This is the underside of a drone's rotor boom. It closes the boom, streamlines it, and gives access to what is inside. Quantity: 200 a year.

Datum: midway between the two rotor axes, on the plane where it meets the upper half. The upper half's edge runs from a rounded nose 581 mm ahead to an open end 690 mm aft. It is 91 mm wide at the rotors, 64 mm between them and 36 mm at the aft end. Two plywood webs stand inside with 38 mm between them, and reach about 25 mm down; the shell is bonded to them.

At 505 mm ahead and aft, four M4 motor screws, 22.6 mm apart in a square, are tightened from below. At 330 mm ahead and aft, a speed controller (34 × 84 × 18 mm, plus plugs at both ends) must come out downward. Its cover plate is held by two M3 screws, 134 mm apart along the boom. They go through this shell into tapped plates bonded inside it, each 20 mm across the boom, 12 mm along it and 4 mm thick. Expect rotor wash, sun and dust.

The boom's webs take the bending, so this half can be a light skin. It is 1.27 m long with curves both ways, and 200 a year don't pay for an injection mould. I vacuum-form it from 2 mm polycarbonate, which survives knocks in the van, and trim it on the router. Between the rotors 64 mm of sheet stretches to about 104 mm round the section, so the 2 mm thins to 1.2 mm on average. White paint, of a kind made for polycarbonate, keeps the sun from making it brittle. The sides lean 3° at the parting so that it leaves the tool. The nose is closed and the aft end open.

The belly is 28 mm deep, which clears the webs with a glue line. It is flat in the middle, so that cover plates lie down on it.

Under each motor a window of 34 × 44 mm lets a key reach all four screws. Each controller has an opening of 35 × 120 mm: the case passes with 0.5 mm a side, 36 mm of length is left for the plugs, and the edges stay inside the webs. The 3.4 mm plate holes leave 5 mm of skin to the opening. All windows have 6 mm corners, because polycarbonate cracks from sharp ones.

The model, in CadQuery:

```python
"""Boom lower shell, modelled upside down: from the brief's datum z points down, and y aft."""

from math import hypot, radians, tan
import cadquery as cq

PARTING = 0.08  # each formed half's share of the glue line between two halves
DRAFT = 3  # at the parting of every formed shell
CLEAR = {2: 2.2, 3: 3.4, 4: 4.5, 5: 5.5}  # clearance holes, ISO 273
BOOM_SKIN = 1.2
ROTOR_Y, BOOM_H, BOOM_END = 505, 28, 690
BOOM_ROWS = [  # y, half width, half height, half width of the flat
    (-581, 7, 5, 2), (-579, 20, 14, 6), (-571, 33, 22, 13), (-559, 41, BOOM_H, 22), (-544, 45, BOOM_H, 28), (-525, 46, BOOM_H, 33), (-495, 46, BOOM_H, 33),
    (-455, 39, BOOM_H, 24), *((y, 32, BOOM_H, 18) for y in (-400, -330, -230, -110, 10, 130, 240, 330)), (400, 36, BOOM_H, 20),
    (455, 44, BOOM_H, 27), (495, 46, BOOM_H, 33), (525, 46, BOOM_H, 33), (550, 42, BOOM_H, 27),
    (580, 31, BOOM_H, 14), (625, 22, 23, 4), (660, 19.5, 20, 1.5), (BOOM_END, 18, 18, 1)]
SERVICE_D = 44
ESC_Y = 330
ESC_BAY, PLATE_SCREWS = (35, 120), 134  # the opening that a lift controller comes out by, with its plugs


def esc_holes(y, spacing):
    return [(0, y + end * spacing / 2) for end in (-1, 1)]


def faired(rows, steps=2):
    """Rows along a cubic B-spline, which the given ones pull as weights pull a loftsman's batten."""
    past = lambda a, b: tuple(2 * u - v for u, v in zip(a, b))
    pulls, out = [past(rows[0], rows[1]), *rows, past(rows[-1], rows[-2])], []
    for k in range(len(rows) - 1):
        for t in (i / steps for i in range(steps)):
            weights = ((1 - t) ** 3, 3 * t ** 3 - 6 * t * t + 4, -3 * t ** 3 + 3 * t * t + 3 * t + 1, t ** 3)
            out.append(tuple(sum(w * v for w, v in zip(weights, column)) / 6 for column in zip(*pulls[k:k + 4])))
    return out + [rows[-1]]


def inside(rows, wall, steps=2):
    """Faired rows (y, half width, bottom, top, ...), moved in by wall square to the surface."""
    fine, out = faired(rows, steps * 8), []
    for k in range(0, len(fine), 8):
        (y, w, low, high, *rest), a, b = fine[k], fine[max(k - 1, 0)], fine[min(k + 1, len(fine) - 1)]
        sw, sl, sh = ((b[i] - a[i]) / (b[0] - a[0]) for i in (1, 2, 3))
        shift = wall * sw / hypot(1, sw) if k < len(fine) - 1 else abs(wall)
        out.append((y + shift, w + shift * sw - wall * hypot(1, sw), low + shift * sl + wall * hypot(1, sl), high + shift * sh - wall * hypot(1, sh), *rest))
    return out


def arch(y, w, h, flat, foot=0.0):
    """A flat-topped arch that stands on foot, in the frame at y."""
    corner = [(w, foot), (w - 0.56 * (h - foot) * tan(radians(DRAFT)), foot + 0.56 * (h - foot)), (flat + 0.56 * (w - flat), h), (flat, h)]
    return (
        cq.Workplane("XZ", origin=(0, y, 0))
        .bezier(corner)
        .lineTo(-flat, h)
        .bezier([(-x, z) for x, z in corner[::-1]])
        .close()
        .val()
    )


def boom_rows(wall, steps=2):
    return inside([(y, w, -h, h, flat) for y, w, h, flat in BOOM_ROWS], wall, steps)


def boom_hull(wall=0.0):
    """The upper half of a boom, which is also its lower, reaching past the parting; with wall, what lies that far inside it."""
    frames = [arch(y, w, h, flat, -3 - wall / 2) for y, w, _, h, flat in boom_rows(wall)]
    return cq.Workplane(obj=cq.Solid.makeLoft(frames))


def rounded_openings(points, width, length, radius):
    return (
        cq.Workplane("XY")
        .pushPoints(points)
        .rect(width, length)
        .extrude(BOOM_H + 5)
        .edges("|Z")
        .fillet(radius)
    )


# The ways to the motor screws, and the controllers' bays
service = rounded_openings([(0, -ROTOR_Y), (0, ROTOR_Y)], 34, SERVICE_D, 6)
bays = rounded_openings([(0, -ESC_Y), (0, ESC_Y)], *ESC_BAY, 6)
screws = (
    cq.Workplane("XY")
    .pushPoints(esc_holes(-ESC_Y, PLATE_SCREWS) + esc_holes(ESC_Y, PLATE_SCREWS))
    .circle(CLEAR[3] / 2)
    .extrude(BOOM_H + 5)
)

above_parting = cq.Workplane("XY", origin=(0, 0, PARTING)).box(
    120, 2 * BOOM_END + 20, BOOM_H + 5, centered=(True, True, False)
)

result = (
    boom_hull()
    .cut(boom_hull(BOOM_SKIN))
    .intersect(above_parting)
    .cut(service)
    .cut(bays)
    .cut(screws)
)
```
